- Sits under a robot's turntable and strikes a pivoting stop lever at the end of the swing.
- Datum: the turntable's underside. The cast iron there has a blind round seat, 50 mm across and 40 deep, open downward. In the middle of its floor is an M12 thread, 19 mm deep. It can't be reached from above.
- The lever's tip, leaning over, comes up to 35 mm below the underside. The pin should overlap it by at least 20 mm.
- Fixed lugs pass 74 mm below the underside, and the screw heads of a fixed hatch 63 mm below it. Both must be cleared.
- Side force: 36 kN at the drive's peak, from either side. A hit at speed is harder, and the pin may then be replaced.
- 500 a year; spares are fitted on site from below.

The pin is 98 mm long: 40 in the seat and 58 below it. That overlaps the lever by 23 mm, and clears the lugs by 16 and the hatch's screw heads by 5.

With the force at the very end, the root sees 36,000 × 58 / 12,200 = 171 MPa. A tough steel, 42CrMo4, takes that with a wide margin for harder hits.

The body is a plain cylinder, 49.9 mm across, which slides into the seat by hand. The seat takes the side force, and one M12 screw up through the middle only holds the pin in. Its head sits in a 23 mm deep counterbore, out of the lever's way, where a key reaches it from below. Turning makes the body, and a mill sinks the counterbore. Both ends have a 1 mm chamfer.

The model, in OpenSCAD:

```openscad
// Stop pin. z = 0 is its upper end, on the seat's floor, and +z points down; the turntable's underside is at z = 40.

$fn = 96;
eps = 0.01;

// M12 cap screw
M12_CLEAR = 13.5;
M12_BORE = 20;

WIDE_PLAY = 0.1;  // more than a large bore that is circled on the mill comes out small
STOP_PIN_D = 50;
STOP_PIN_L = 98;
STOP_PIN_GRIP = 75;  // the thickness that the screw clamps
STOP_PIN_CHAMFER = 1;

// A cylinder about z, chamfered at both ends.
module chamfered_cylinder(d, h, chamfer) {
    r = d / 2;
    rotate_extrude()
        polygon([
            [0, 0], [r - chamfer, 0], [r, chamfer],
            [r, h - chamfer], [r - chamfer, h], [0, h]
        ]);
}

difference() {
    chamfered_cylinder(STOP_PIN_D - WIDE_PLAY, STOP_PIN_L, STOP_PIN_CHAMFER);

    // counterbore for the screw's head
    translate([0, 0, STOP_PIN_GRIP])
        cylinder(d = M12_BORE, h = STOP_PIN_L - STOP_PIN_GRIP + eps);

    // clearance hole
    translate([0, 0, -eps])
        cylinder(d = M12_CLEAR, h = STOP_PIN_GRIP + 2 * eps);
}
```
